On each side of a bucket elevator's base, an M10 jack screw moves the tail axle's block to tension a chain, and this part is the fixed point that the screw pulls against. It stands on the 2 mm side plate; the screw's axis is 15.5 mm off the plate, its 16 mm hexagon head bears on the outer face and it must turn without advancing, while two guide bars, 6 mm wide, 12 mm high and 40.4 mm apart, end against the inner face. Chain tension pulls the screw toward the guides with an estimated 300 N, still to be tested; a cover leaves 40 mm of height above the plate, the surroundings are dry, and 400 a year are needed.

The lug only has to hold a screw's head at the right height and not lean over. A piece of 30 x 6 mm stainless 304 flat bar does it, sawn to 52 mm, drilled once and welded to the side plate.

The hole is 10.2 mm and plain. A thread here would make the screw travel through the lug, instead of moving the block.

The length of 52 mm reaches across both guide bars but for 0.2 mm at each end, so they can be welded to the lug and prop it. The pull then acts only 3.5 mm above their tops. Even without them the foot would see 300 x 15.5 / (52 x 6² / 6) = 15 MPa.

At 30 mm high, the lug leaves 9.4 mm of metal above the hole, so the screw's head bears all round, and it stays 10 mm below the cover.

The part in OpenSCAD (millimetres):

```openscad
// Take-up lug.

$fn = 96;

HALF = 260;
SIDE_T = 2;
INSIDE = HALF - SIDE_T;
BLOCK_H = 40;
BLOCK_T = 30;
GUIDE = 6;
LUG_T = 6;
SLIDE_WASHER = [20, 11, 2.5];  // DIN 1441; it runs in the side's slot and holds the block clear of the side
BLOCK_Y = INSIDE + SLIDE_WASHER[2];
JACK_H = BLOCK_Y - HALF + BLOCK_T / 2;
LUG_H = 30;
LUG_HOLE = 10.2;
eps = 0.01;

module lug() {
    width = BLOCK_H + 2 * GUIDE;
    difference() {
        translate([0, -width / 2, 0])
            cube([LUG_T, width, LUG_H]);
        translate([-eps, 0, JACK_H])
            rotate([0, 90, 0])
                cylinder(d = LUG_HOLE, h = LUG_T + 2 * eps);
    }
}

lug();
```
